We need 120 of these ribs a year. Each keeps the wing's section true and ties two spars and two stringers together. It stands square to the main spar. u is the distance aft of that spar's centre, z is up from the parting plane.

Skins' inner faces: z +11/−9 at u −100, +23/−14 at −50, +26/−15 at 0, +23/−15 at 60, +17/−13 at 122, +10/−9 at 187. A seam strip ends at u −102.

- Main spar: 6 mm thick, notched from the top to z = 19.6.
- Rear spar: 3 mm thick at u 187, 6° off square, notched from the top to z = 2.
- Stringers: 2 x 9 mm under the upper skin at u 60 and 122, cut away below their top 5 mm where they cross.

Thin leads pass at u −58 and 30. Air load is about 30 N at 3 g.

With only 30 N to carry, this rib is sized by stiffness and handling. A 3 mm plywood plate is ample, and the laser cuts its outline and every joint in one pass.

The order of assembly sets the slots. The rib drops from above onto both spars, so those slots open downward; the stringers are laid in afterwards, so theirs open upward and are 5 mm deep. At the main spar the rib gives up 85% of its height and keeps a 6 mm bridge, because the spar carries the bending. At the back, the rib ends in a tongue that lies in the rear spar's notch.

The spar's slot is 6.2 mm wide. Those of the stringers are 2.3 and 2.4 mm, as they cross slightly askew.

Three windows, 52, 42 and 44 mm long, leave 5 mm above and below. Leads run through the first two; the third only saves weight.

The part in OpenSCAD (millimetres):

```openscad
// Inner rib, laid flat: x runs aft from its front end and y is the brief's z.
//
// The main spar's centre, the brief's u = 0, lies at x = 101.9; in the code u counts from the front end too.

$fn = 96;

UP = 1;
DOWN = -1;
BOND = 0.15;  // glue line under the skins
RIM = 0.08;  // half the glue line between an upper and a lower skin
ROOT = 270;
TIP = 1361;
ROOT_LEAD = 279;
ROOT_TRAIL = 748;
LEAD_SWEEP = 29;
TRAIL_SWEEP = 19.3;
THICKNESS = 0.10;  // reflexed section of 10 %
REFLEX = 0.115;
REFLEX_AT = 0.84;
WING_SEAM_DEPTH = 9;
PLY = 3;
SPAR_PLY = 6;
PLAY = 0.1;
SPAR_ROOT = 418;
SPAR_TIP = 982;
REAR_LAP_Z = 2;
STRINGER = 2;
STRINGER_LAP = 5;
STRINGER_X = 474;
STRINGER_SHARES = [1 / 3, 2 / 3];  // they part the upper skin between the spars into three panels
RIB_NOTCH = 0.15;  // share of the spar's height that a rib takes
CROSS_RIB = 590;
RIB_HOLE_AHEAD = 58;  // of the spar, for the cables
RIB_HOLE_LENGTH = 52;
LAND = 5;  // above and below the lightening holes
COVE = 11;
STEPS = 150;  // along the upper and lower edges

function lead(x) = ROOT_LEAD + (x - ROOT) * tan(LEAD_SWEEP);
function trail(x) = ROOT_TRAIL + (x - ROOT) * tan(TRAIL_SWEEP);

// Half the thickness of a NACA four-digit section of unit thickness, at the share s of its chord.
function naca(s) = 5 * (0.2969 * sqrt(s) - 0.126 * s - 0.3516 * pow(s, 2) + 0.2843 * pow(s, 3) - 0.1036 * pow(s, 4));

// How far the inner face of the skin lies above (UP) or below (DOWN) the parting plane.
function height(x, y, side) =
    let (chord = trail(x) - lead(x), s = (y - lead(x)) / chord)
    chord * (THICKNESS * naca(s) + side * REFLEX * s * (1 - s) * (REFLEX_AT - s) + 0.004 * s * sqrt(1 - s));

// Length of the skin's normal per unit of its rise.
function slant(x, y, side) = norm([
    height(x - 0.5, y, side) - height(x + 0.5, y, side),
    height(x, y - 0.5, side) - height(x, y + 0.5, side),
    1
]);

function spar_y(x) = SPAR_ROOT + (SPAR_TIP - SPAR_ROOT) * (x - ROOT) / (TIP - ROOT);
function hinge_y(x) = lead(x) + REFLEX_AT * (trail(x) - lead(x));

SPAR_SWEEP = atan2(SPAR_TIP - SPAR_ROOT, TIP - ROOT);
HINGE_SWEEP = atan2(hinge_y(TIP) - hinge_y(ROOT), TIP - ROOT);

// An upright plate from a to b in plan: its start, direction, thickness and length.
// Flat, its x runs from a and its y is the aircraft's z.
function web(a, b, thick) = [a, (b - a) / norm(b - a), thick, norm(b - a)];
function start(web) = web[0];
function way(web) = web[1];
function thick(web) = web[2];
function length(web) = web[3];

function spot(web, u) = start(web) + way(web) * u;
function along(web, x) = (x - start(web).x) / way(web).x;
function crossing(web, other) = cross(start(other) - start(web), way(other)) / cross(way(web), way(other));

// The width of a slot that lets the other web through.
function lap(web, other) =
    let (skew = asin(abs(way(web) * way(other))))
    thick(other) / cos(skew) + thick(web) * tan(skew) + 2 * PLAY;

function edge(web, u, side) =
    let (across = [-way(web).y, way(web).x] * thick(web) / 2)
    side * min([
        for (turn = [1, -1])
            let (p = spot(web, u) + turn * across)
            RIM + height(p.x, p.y, side) - BOND * slant(p.x, p.y, side)
    ]);

function tenth(z) = round(z * 10) / 10;

// On the middle of the rear spar.
function rear_spar_y(x) = hinge_y(x) - (COVE + PLY / 2) / cos(HINGE_SWEEP);

// A rib that crosses the main spar at x, from the strip in the leading edge into the rear spar.
function square_to_spar(x) =
    let (
        centre = [x, spar_y(x)],
        way = [-sin(SPAR_SWEEP), cos(SPAR_SWEEP)],
        to_lead = (lead(x) - centre.y) / (way.y - (lead(x + 1) - lead(x)) * way.x),
        to_rear = (rear_spar_y(x) - centre.y) / (way.y - (rear_spar_y(x + 1) - rear_spar_y(x)) * way.x)
    )
    web(centre + way * (to_lead + WING_SEAM_DEPTH + 0.3), centre + way * (to_rear + PLY / 2 - 0.3), PLY);

function bay_point(x, share) = [x, spar_y(x) + share * (rear_spar_y(x) - spar_y(x))];

RIB = square_to_spar(CROSS_RIB);
MAIN_SPAR = web([ROOT, spar_y(ROOT)], [TIP, spar_y(TIP)], SPAR_PLY);
REAR_SPAR = web([ROOT, rear_spar_y(ROOT)], [TIP, rear_spar_y(TIP)], PLY);
STRINGERS = [for (share = STRINGER_SHARES) web(bay_point(STRINGER_X, share), bay_point(TIP, share), STRINGER)];

// Where the notch in the main spar meets the slot in the rib that crosses it.
function lap_z(x) =
    let (u = along(MAIN_SPAR, x), top = edge(MAIN_SPAR, u, UP), bottom = edge(MAIN_SPAR, u, DOWN))
    tenth(top - RIB_NOTCH * (top - bottom));

function stringer_lap_z(stringer, rib) = tenth(edge(stringer, crossing(stringer, rib), UP) - STRINGER_LAP);

module outline(web) {
    places = [for (i = [0:STEPS]) length(web) * (1 - cos(180 * i / STEPS)) / 2];
    polygon([
        for (i = [0:STEPS]) [places[i], edge(web, places[i], UP)],
        for (i = [STEPS:-1:0]) [places[i], edge(web, places[i], DOWN)]
    ]);
}

// A lightening hole that leaves a land above and below.
module window(web, u, length) {
    ends = [u - length / 2, u + length / 2];
    top = min([for (e = ends) edge(web, e, UP)]) - LAND;
    bottom = max([for (e = ends) edge(web, e, DOWN)]) + LAND;
    high = floor(top - bottom);
    r = min(length, high, 30) / 2 - 0.5;
    translate([u, tenth((top + bottom) / 2)])
        offset(r = r)
            square([length - 2 * r, high - 2 * r], center = true);
}

module slot_down(u, z, width) {
    translate([u - width / 2, z - 50])
        square([width, 50]);
}

module slot_up(u, z, width) {
    translate([u - width / 2, z])
        square([width, 20]);
}

spar = crossing(RIB, MAIN_SPAR);
first = crossing(RIB, STRINGERS[0]);
second = crossing(RIB, STRINGERS[1]);

linear_extrude(height = PLY, center = true)
    difference() {
        outline(RIB);

        // where it drops into the rear spar's notch
        slot_down(crossing(RIB, REAR_SPAR), REAR_LAP_Z + PLAY, lap(RIB, REAR_SPAR));

        // windows ahead of the spar, and before and between the stringers
        window(RIB, spar - RIB_HOLE_AHEAD, RIB_HOLE_LENGTH);
        window(RIB, (spar + first) / 2, round(first - spar) - 18);
        window(RIB, (first + second) / 2, round(second - first) - 18);

        slot_down(spar, lap_z(CROSS_RIB) + PLAY, SPAR_PLY + 2 * PLAY);

        for (stringer = STRINGERS)
            slot_up(crossing(RIB, stringer), stringer_lap_z(stringer, RIB), lap(RIB, stringer));
    }
```
